- One of four posts that carry a robot's upper body above its wheeled base.
- Datum: its lower end, which stands on the 30 mm wide top of a level steel tube, 30 x 20 x 1.5 mm, with its corners rounded to 3 mm. A flat steel cap plate, 30 mm wide, sits on its upper end, 427 mm higher. Both are permanently joined to it.
- A horizontal 22 mm tube meets its side with its axis 119 mm up, and ties it to the opposite post.
- Worst load, when the robot is pushed until it tips: 25 N sideways at the top and 250 N along the post.
- Indoors, painted together with its frame.
- The frame needs two of these, for one robot a year.

Nothing here asks for more than a straight tube, square at both ends. I take 22 x 1.5 mm round S235, sawn to 427 mm.

Treated as fixed only at the foot, the post sees 25 N × 427 mm = 10.7 N m. Its section modulus is 464 mm³, so the bending stress is 23 MPa. The 250 N along it adds 3 MPa over 97 mm². Strength would allow a thinner tube, but 1.5 mm is a comfortable wall to weld.

At 22 mm the post leaves 4 mm on each side of the 30 mm cap for the weld. The foot tube's top is flat over only 24 mm, which leaves 1 mm on each side. A 1.5 mm fillet runs 0.5 mm onto the rounded corner, which has dropped by only 0.04 mm there, so it still fits. The post also matches the cross tube, whose notched end fits round its side.

The post has no holes; all its joints are welds.

The part in CadQuery (millimetres):

```python
"""Front post, drawn midway between its two places in the robot, which are 125 mm to either side along x: the middle of its lower end is at (0, -80, 331), and it runs up along z."""

import cadquery as cq

TUBE_D, TUBE_WALL = 22, 1.5
UPPER_Z = 300
FRONT_POST_Y = -80
FOOT_H = 20
PLATE_T = 5
DECK_Z = 768
TUBE_R = TUBE_D / 2
FOOT_Z = UPPER_Z + TUBE_R
POST_Z = (FOOT_Z + FOOT_H, DECK_Z - 2 * PLATE_T)

result = (
    cq.Workplane("XY", origin=(0, FRONT_POST_Y, POST_Z[0]))
    .circle(TUBE_R)
    .circle(TUBE_R - TUBE_WALL)
    .extrude(POST_Z[1] - POST_Z[0])
)
```
